Behind the roller of a robot vacuum, air leaks in between the guard and the floor, and dirt escapes. Close that gap.

Datum: middle of the suction mouth's rear edge, x across, y rearward. The mouth is 176 mm wide. The guard is a flat plate 2 mm thick with its underside 5 mm above the floor, and the roller housing lies on its upper face. The two float together and can rise 3.8 mm at the roller. It has five 2.4 mm holes at x 0, ±50.5 and ±81.5, y 3. Two wires, 1.2 mm thick, cross the mouth at x ±29. They run under the plate and turn up into it at y 1.2. Latch windows in the guard begin at y 7.8 and must stay clear.

Suction is 2.7 kPa. The part rubs on hard floor and carpet and rides over grit and joints, so it must give without marking the floor. It should be replaceable without tools. Plan for 50,000 a year.

Anything stiff would catch on joints, so this is a lip pressed in white EPDM rubber, which stands water and wear and has no carbon black to mark the floor. It runs the full 176 mm of the mouth.

A base 1 mm thick and 7.2 wide lies flat under the guard and ends 0.4 mm short of the latch windows. From its middle the lip slants rearward and down to the floor, tapering from 1.8 to 1 mm measured level, or 1.4 to 0.8 mm square to its slope, so its edge meets the floor under the base's rear edge. Suction on the slanted length of 5.1 mm gives 0.0027 x 5.1² / 2 = 0.035 N mm per mm of width, about 0.11 MPa at the root, which the rubber bears with ease. The way it leans matters: if it slanted forward, suction would draw its edge up, by about 0.3 mm in rubber of 3 MPa, and a joint met in forward travel would jam it, as it is 5.1 mm long in a height of 4 and must buckle or lift the guard 1.1 mm to pass upright. So the lip runs from y 2.8 to 4.6 at the base to y 6.4 to 7.4 on the floor; it trails, suction presses it down, and it clears the wires by 1 mm. In reverse a joint can still jam it upright, but the guard floats and can rise the 1.1 mm that this takes.

Five studs of 2.7 mm press into the 2.4 mm holes and need no glue or tools. They are only 1.5 mm long, as rubber keeps its volume: squeezed into the holes they grow to 1.5 x (2.7 / 2.4)² = 1.9 mm and stay below the plate's upper face. Studs of 1.8 mm would grow to 2.3 mm and stand 0.3 mm out of the plate, against the roller housing. Two slots 1.8 mm wide let the wires through the base.

The model, in build123d:

```python
"""Scraper. Rubber lip that shuts the gap to the floor behind the mouth; its studs are pressed into the guard.
The origin is on the floor under the robot's middle; the brief's datum lies at x 3.5, y 56."""

import math
from build123d import *

DRAFT = 0.6
MOUTH_X = (-84.5, 91.5)
GUARD_Z = 5
SCRAPER_Y = (56.2, 63.4)
SCRAPER_STUDS = [(x, 59) for x in (-78, -47, 3.5, 54, 85)]
WIRE_X = (-25.5, 32.5)
WIRE_D = 1.2
WIRE_Y = (19.2, 57.2)
HOUSING_Z = 7


def polar(r, angle, at=(0, 0)):
    return at[0] + r * math.cos(math.radians(angle)), at[1] + r * math.sin(math.radians(angle))


def disc(d, *places):
    with BuildSketch() as sketch:
        with Locations(*(places or [(0, 0)])):
            Circle(d / 2)
    return sketch.sketch


def outline(*points, r=0):
    area = sum(a[0] * b[1] - a[1] * b[0] for a, b in zip(points, points[1:] + points[:1]))
    with BuildSketch() as sketch:
        Polygon(*(points if area > 0 else points[::-1]), align=None)
        if r:
            fillet(sketch.vertices(), r)
    return sketch.sketch


def hull(*circles):
    """The outline drawn tight round circles (x, y, r), listed anticlockwise."""
    pairs = list(zip(circles, circles[1:] + circles[:1]))
    out = [math.degrees(math.atan2(b[1] - a[1], b[0] - a[0]) - math.acos((a[2] - b[2]) / math.dist(a[:2], b[:2]))) for a, b in pairs]
    with BuildSketch() as sketch:
        with BuildLine():
            for k, (a, b) in enumerate(pairs):
                Line(polar(a[2], out[k], a), polar(b[2], out[k], b))
                CenterArc(a[:2], a[2], out[k - 1], (out[k] - out[k - 1]) % 360)
        make_face()
    return sketch.sketch


def slot(a, b, width):
    return hull((*a, width / 2), (*b, width / 2))


def pad(profile, z0, z1, draft=DRAFT, on=Plane.XY, mode=Mode.ADD):
    """Extrudes a sketch from z0 to z1; it narrows on the way by the draft."""
    plane, way, solids = on.offset(z0), on.z_dir * (z1 - z0), []
    for face in profile.faces():
        solid = Solid.extrude(plane * face, way)
        if draft:
            sides = [f for f in solid.faces() if abs(f.normal_at().dot(on.z_dir)) < 0.5]
            solid = solid.draft(sides, Plane(plane.origin, z_dir=way), draft)
        solids.append(solid)
    add(solids, mode=mode)


def block(profile, z0, z1, on=Plane.XY):
    pad(profile, z0, z1, 0, on)


def pierce(profile, z0, z1, on=Plane.XY):
    pad(profile, z0, z1, 0, on, Mode.SUBTRACT)


(y0, y1), foot = SCRAPER_Y, GUARD_Z - 1
with BuildPart() as lip:
    # The lip trails, so that suction presses it down
    block(outline((y0, GUARD_Z), (y0, foot), (y1 - 4.6, foot), (y1 - 1, 0), (y1, 0), (y1 - 2.8, foot), (y1, foot), (y1, GUARD_Z)), *MOUTH_X, Plane.YZ)
    pierce(Sketch() + [slot((x, y0 - 2), (x, WIRE_Y[1]), WIRE_D + 0.6) for x in WIRE_X], foot, GUARD_Z)
    block(disc(2.7, *SCRAPER_STUDS), GUARD_Z, HOUSING_Z - 0.5)  # squeezed into the guard's holes they grow by 0.4

result = lip.part
```
